This is the backbone of a screwdriving head: it holds the driver's feed guide, the feed cylinder's bracket and the nozzle's bracket in line, and mounts them on a vertical slide. Its front face lies 48 mm behind the bit's axis; from that axis and the driver clamp's mid-height, the slide behind it has M5 threads at x ±23.5, heights -38 and 27, and 5 mm dowel holes at x ±23.5, height -5.5; a guide rail 12 mm wide and 120 mm long stands at x 0 with M3 screws every 25 mm from -70 to 30; the nozzle bracket takes M4 screws at x ±17 and 3 mm dowels at x ±10.5, height -135; the cylinder bracket has M4 threads in its rear edge at x 27 and 47, height 38. The cylinder pushes with up to 100 N at x 37.5, the head carries 5 kg, and 300 a year are needed.

The bit must run down the nozzle's bore, and rail and nozzle bracket are what decide it. I put both on one plate and cut their threads and dowel holes in one milling set-up, in 6061-T6.

The plate is 88 mm wide, 191 mm high and 8 mm thick. It reaches from the nozzle bracket's foot to just above the cylinder bracket, and further to the right, where the cylinder stands.

The rail has no milled shoulder. Two 3 mm dowels, 7.5 mm left of its middle and 100 mm apart, touch its side and set its line; that saves facing the whole plate down round a step. All dowels press into this plate, so the slide and the nozzle bracket only need slip holes.

The M5 heads are sunk 5.2 mm from the front, clear of the moving driver. The cylinder bracket's screws come from behind, sunk 4.5 mm, so that the back lies flat on the slide.

The part in CadQuery (millimetres):

```python
"""Tool plate."""

import cadquery as cq

CLEAR = {3: 3.4, 4: 4.5, 5: 5.5, 6: 6.6, 8: 9}
HEAD_BORE = {3: 6, 4: 7.5, 5: 9, 6: 10.5, 8: 14}
LEAD_IN = 0.4
PRESS = 0.02  # a reamed seat lies this far under its pin, a slip hole this far over


def grid(firsts, seconds):
    return [(a, b) for a in firsts for b in seconds]


def pair(half, middle=0):
    return (middle - half, middle + half)


def row(count, step, middle=0):
    return [middle + (k - (count - 1) / 2) * step for k in range(count)]


FLOOR_DEPTH, FLOOR_T = 30, 8
MOTOR_FACE = -FLOOR_DEPTH - FLOOR_T
GUIDE_12 = dict(rail=(12, 8), block=(13, 27, 45), holes=(20, 20), screw=3, sunk=4.5, pitch=25)  # MGN12
X_LEVEL_Y = 430
ARM_REACH = 30
Z_LEVEL_Y = X_LEVEL_Y - ARM_REACH + MOTOR_FACE
Z_POST_H = 23
PLATE_T = 8
BIT_Y = 275
TOOL_BACK = Z_LEVEL_Y - Z_POST_H - PLATE_T - BIT_Y
TOOL_FACE = TOOL_BACK - PLATE_T
TOOL_X, TOOL_Z = (-32.5, 55.5), (-143, 48)
TOOL_SCREWS = grid(pair(23.5), (-38, 27))
TOOL_DOWELS, TOOL_DOWEL_D = grid(pair(23.5), [-5.5]), 5
HEAD_DOWEL_D = 3
FEED_RAIL_Z = -20
FEED_RAIL_COUNT = 5
FEED_RAIL_HOLES = grid([0], row(FEED_RAIL_COUNT, GUIDE_12["pitch"], FEED_RAIL_Z))
FEED_RAIL_PINS = grid([-(GUIDE_12["rail"][0] + HEAD_DOWEL_D) / 2], pair(50, FEED_RAIL_Z))
SHELF_Z = 34  # underside of the cylinder's bracket
SHELF_SCREWS = grid((27, 47), [SHELF_Z + PLATE_T / 2])
NOZZLE_ARM_H = 16
NOZZLE_SCREWS, NOZZLE_DOWELS = [grid(pair(x), [TOOL_Z[0] + NOZZLE_ARM_H / 2]) for x in (17, 10.5)]

head_pin_d = HEAD_DOWEL_D - PRESS
tool_pin_d = TOOL_DOWEL_D - PRESS

result = (
    cq.Workplane("XZ", origin=(0, TOOL_FACE, 0))
    .moveTo(sum(TOOL_X) / 2, sum(TOOL_Z) / 2)
    .rect(TOOL_X[1] - TOOL_X[0], TOOL_Z[1] - TOOL_Z[0])
    .extrude(-PLATE_T)
    .edges("|Y")
    .fillet(1)
    .pushPoints(TOOL_SCREWS)
    .cboreHole(CLEAR[5], HEAD_BORE[5], 5.2)
    .pushPoints(FEED_RAIL_HOLES)
    .hole(3)
    .pushPoints(NOZZLE_SCREWS)
    .hole(4)
    .pushPoints(FEED_RAIL_PINS + NOZZLE_DOWELS)
    .cskHole(head_pin_d, head_pin_d + 2 * LEAD_IN, 90)
    .pushPoints(TOOL_DOWELS)
    .cskHole(tool_pin_d, tool_pin_d + 2 * LEAD_IN, 90)
    .copyWorkplane(cq.Workplane("ZX", origin=(0, TOOL_BACK, 0)))
    .pushPoints([(z, x) for x, z in SHELF_SCREWS])
    .cboreHole(CLEAR[4], HEAD_BORE[4], 4.5)
)
```
